- Carries a soft silicone tyre, 32 mm across and 12 mm wide, on a sumo robot's gearmotor.
- Datum: the tyre's inner side face, on the axis; z outward.
- Shaft: 3 mm, with a flat leaving 2.5 mm. It ends at z = 7.5, and the flat runs along all of it outside z = 0.
- Thrust washer: 7 mm across, ending at z = -0.2; it takes side blows of 6 N.
- Gauge wall: z = 13.
- Torque: 0.05 N m when the tyre slips; if the wheel is jammed, 0.235 N m at most, the gearmotor's stall torque.
- Silicone hardly sticks to metal, so the tyre must be held by shape.
- The wheel comes off for repairs with a small key, which goes in through a 3.4 mm hole in the tyre's tread at z = 4.
- Two a year.

A true bore and rim matter most, so the hub is turned from 6061-T6 bar, with the bore reamed to 3 mm in the same chucking, then cross-drilled and anodised. The cross-drilling leaves burrs in the bore, so the reamer goes through once more by hand; a plug then keeps the anodising out, which would narrow the bore by about 0.01 mm. It is 23 mm across and leaves 4.5 mm of silicone.

An M3 set screw at z = 4 bears on the shaft's flat. An 8 mm screw ends 1.7 mm below the groove's floor, clear of the tyre.

The tyre is keyed twice. A groove 5 mm wide and 0.8 mm deep stops it from sliding off. Five holes of 3.5 mm in the groove fill with silicone and carry the torque: 235 / 10.7 = 22 N when jammed, or 4.4 N on each 9.6 mm² peg, 0.46 MPa.

The inner face is flat for the washer, with a 0.4 mm lead-in at the bore. The outer face is dished by 1 mm.

The part in OpenSCAD (millimetres):

```openscad
// Hub.

$fn = 96;
eps = 0.01;

M3 = 3;
M3_PITCH = 0.5;
LEAD_IN = 0.4;
TYRE_W = 12;
HUB_D = 23;
DISH_D = 20;
DISH_DEPTH = 1;
GROOVE_D = 21.4;  // keeps the tyre from sliding off
GROOVE_Z = 1.5;
GROOVE_W = 5;
PEG_D = 3.5;  // silicone fills these holes in the groove, and carries the torque
PEG_DEPTH = 2.5;
PEG_PITCH = 60;
PEG_POINT = 0.3 * PEG_D;
PEG_ANGLES = [PEG_PITCH : PEG_PITCH : 360 - PEG_PITCH];  // from the set screw
SET_SCREW_Z = GROOVE_Z + GROOVE_W / 2;
SET_SCREW_THREAD = 11.3;  // from the rim; the tap drill runs past the axis
SET_SCREW_OVERRUN = 2.5;
SHAFT_D = 3;

module tapped(size, pitch, thread, drilled) {
    translate([0, 0, -thread])
        cylinder(d = size, h = thread + eps);
    translate([0, 0, -drilled])
        cylinder(d = size - pitch, h = drilled + eps);
}

module rearward(x, y, z) {
    translate([x, y, z])
        rotate([-90, 0, 0])
            children();
}

// What a drill takes out below z = 0, and the silicone fills.
module peg() {
    rotate_extrude()
        polygon([
            [0, -PEG_DEPTH - PEG_POINT],
            [PEG_D / 2, -PEG_DEPTH],
            [PEG_D / 2, eps],
            [0, eps]
        ]);
}

// On the groove's floor, facing out.
module peg_places() {
    for (angle = PEG_ANGLES)
        rotate([0, 0, angle])
            rearward(0, GROOVE_D / 2, SET_SCREW_Z)
                children();
}

module groove() {
    translate([0, 0, GROOVE_Z])
        linear_extrude(GROOVE_W)
            difference() {
                circle(d = HUB_D + 1);
                circle(d = GROOVE_D);
            }
}

module shaft_hole() {
    translate([0, 0, -eps])
        cylinder(d = SHAFT_D, h = TYRE_W + 2 * eps);
    translate([0, 0, -eps])
        cylinder(r1 = SHAFT_D / 2 + LEAD_IN + eps, r2 = SHAFT_D / 2 - eps, h = LEAD_IN + 2 * eps);
}

module hub() {
    difference() {
        cylinder(d = HUB_D, h = TYRE_W);
        groove();
        translate([0, 0, TYRE_W - DISH_DEPTH])
            cylinder(d = DISH_D, h = DISH_DEPTH + eps);
        shaft_hole();
        rearward(0, HUB_D / 2, SET_SCREW_Z)
            tapped(M3, M3_PITCH, SET_SCREW_THREAD, HUB_D / 2 + SET_SCREW_OVERRUN);
        peg_places()
            peg();
    }
}

hub();
```
